A carer sets the height of a walking trainer's leg by turning a vertical lead screw from below. Design the wheel they turn.

The screw ends downward in a 10 mm journal; take its lower end face as datum. Centred 14 mm above the datum, the journal has a flat 9 mm long, 4 mm from the axis. Turning takes up to 1 N m, and the full range is 37.5 turns, so it must spin easily and not tire the hand.

On one side, 47 mm from the axis, a moving plate comes down to 17 mm above the datum. A cover on it stands out to 17 mm from the axis, over the wheel, and comes down to 23 mm above the datum. Fingers must not be caught under either. Straight above the datum there are 85 mm of room; below it there is free space. The wheel must come off for service. It will be touched and wiped daily. Quantity: 300 a year.

An 85 mm wheel keeps 4.5 mm clear of the moving plate's plane. At its rim 1 N m is 1 / 0.0425 = 24 N, easy for one hand.

Fingers must stay clear of that plate, so I dish the wheel downward. The hub rises 20 mm above the journal's end, while the 11 mm high rim lies wholly below it, 30 mm under the plate's lowest position. A finger needs 25 mm (ISO 13854). On a hub only 20 mm long, the rim would lie 18 mm under the plate, and from the cone's top, 5.5 mm beside the cover's edge and 14 mm below it, there would be only √(5.5² + 14²) = 15 mm. So the hub is 32 mm long and carries rim and cone 12 mm lower, which leaves √(5.5² + 26²) = 26.6 mm at the cover. The hub's top misses the 25 mm: it lies 3 mm below the cover and 6 mm beside it, and must stay there to hold its screw on the flat. So a loose tube goes on the journal above it and fills the room overhead to within 1 mm. It is as thick as the hub, 23 mm, and 64 mm long, with a 10.5 mm bore, and is made of the wheel's anodised alloy. The screw is a headless one, 6 mm long, and sits 1.5 mm deep in the hub. Then no ledge is left on which the cover could catch a finger. Tube and screw are pieces of their own; the program draws the wheel. The rim's edges are bevelled by 1.5 mm.

The wheel is turned in one piece from 6061-T6 and anodised, which suits small batches and daily wiping. Six 16 mm holes on a 47 mm circle lighten the cone between hub and rim.

The bore is 10.05 mm, a close sliding fit; its upper 20 mm hold the journal. The 23 mm hub has a 6.5 mm wall, enough for an M5 screw that bears on the flat. Under 1 N m the flat presses on the edge of its 3.5 mm tip, 1.75 mm off the screw's axis, so it takes about 1 / 0.00175 = 570 N, little for an M5 thread. Loosening that one screw frees the wheel, and the tube slides off after it. The tube must go back on before the wheel, or the hub's top can trap a finger.

CAD program (CadQuery, mm):

```python
"""Handwheel. Origin on the axis at the rim's underside, 24 mm below the journal's end face; z up."""

import cadquery as cq

LEAD_IN = 0.5
JOURNAL_D = 10
HANDWHEEL_D = 85
HANDWHEEL_H = 44        # keeps rim and cone over 25 mm from the moving plate and its cover; a loose tube stands on the hub
HANDWHEEL_SCREW = 38    # headless, M5 x 6


def profile(*points):
    """The half section of a turned piece, as (diameter, z)."""
    return cq.Workplane("XZ").polyline([(d / 2, z) for d, z in points]).close()


wheel = profile(
    (JOURNAL_D + 0.05, 12), (24, 12), (66, 0), (HANDWHEEL_D - 3, 0), (HANDWHEEL_D, 1.5), (HANDWHEEL_D, 9.5), (HANDWHEEL_D - 3, 11), (64, 11),
    (23, 21), (23, HANDWHEEL_H - 1), (21, HANDWHEEL_H), (JOURNAL_D + 1, HANDWHEEL_H), (JOURNAL_D + 0.05, HANDWHEEL_H - LEAD_IN),
).revolve(360, (0, 0, 0), (0, 1, 0))

holes = cq.Workplane("XY").polarArray(47 / 2, 30, 360, 6).circle(16 / 2).extrude(30)
screw = cq.Workplane("YZ", origin=(0, 0, HANDWHEEL_SCREW)).circle(5 / 2).extrude(15)

result = wheel.cut(holes).cut(screw)
```
